Where the carousel's spindle comes up through the deck of a sample changer, spilled liquid must not run down into the bearings and belt. This part guards the hole. Heights are from the deck's top face, on the spindle's axis.

- Deck: 1.2 mm sheet with a 42 mm hole. A plate directly beneath has three M3 threads on a 52 mm circle, at 0°, 120° and 240°; the deck is open over them.
- Spindle: 26 mm diameter, turning.
- Hub: turns with the spindle. It hangs over the hole like a cap, 70 mm inside; its lower edge is at 2 mm and its ceiling at 6 mm.
- Seal to the deck: an O-ring, 60 mm inside, 1.5 mm cord.

There is no load beyond the ring's squeeze. Expect water and dilute reagents, wiped up the same day. 100 a year.

The guard is a dam inside a turning cap: liquid would have to climb over it to reach the hole. It is round throughout and only 100 are needed, so I turn it from acetal rod, which doesn't rust and machines cleanly.

The wall is 5 mm high, 3 mm above the hub's lower edge and 1 mm under its ceiling. An outside diameter of 64 mm leaves 3 mm to the hub, and a 30 mm bore leaves 2 mm to the spindle.

Underneath, a 60 mm step 1.15 mm high carries the O-ring. When the step meets the deck, the 1.5 mm cord is squeezed by 23%, whatever the screws' torque. The screws lie inside the ring, so their holes are sealed too.

A 41.4 mm spigot, 1 mm deep, centres the part in the deck's hole and stops short of the plate below. The three M3 holes are countersunk, so no head reaches the hub.

The part in CadQuery (millimetres):

```python
"""Deck collar. Stands up inside the hub's skirt, so that spills stay on the deck."""

import cadquery as cq

SEAT = 1
DECK_BORE, SEAL_D, SEAL_BORE, SEAL_H, SEAL_PCD = 42, 64, 30, 5, 52
SEAL_STEP_D = 60
SEAL_STEP_H = 1.15
CLEAR = {3: 3.4, 4: 4.5, 5: 5.5}
COUNTERSINK = {3: 6.72, 4: 8.96, 5: 11.2}           # ISO 10642
SEAL_PILOT = DECK_BORE - 0.6

collar = (
    cq.Workplane("XY")
    .circle(SEAL_STEP_D / 2)
    .extrude(SEAL_H)
    .faces(">Z")
    .workplane()
    .circle(SEAL_D / 2)
    .extrude(-(SEAL_H - SEAL_STEP_H))
    .faces("<Z")
    .workplane()
    .circle(SEAL_PILOT / 2)
    .extrude(SEAT)
    .faces(">Z")
    .workplane()
    .hole(SEAL_BORE)
    .faces(">Z")
    .workplane()
    .polarArray(SEAL_PCD / 2, 0, 360, 3)
    .cskHole(CLEAR[3], COUNTERSINK[3], 90)
)

result = collar
```
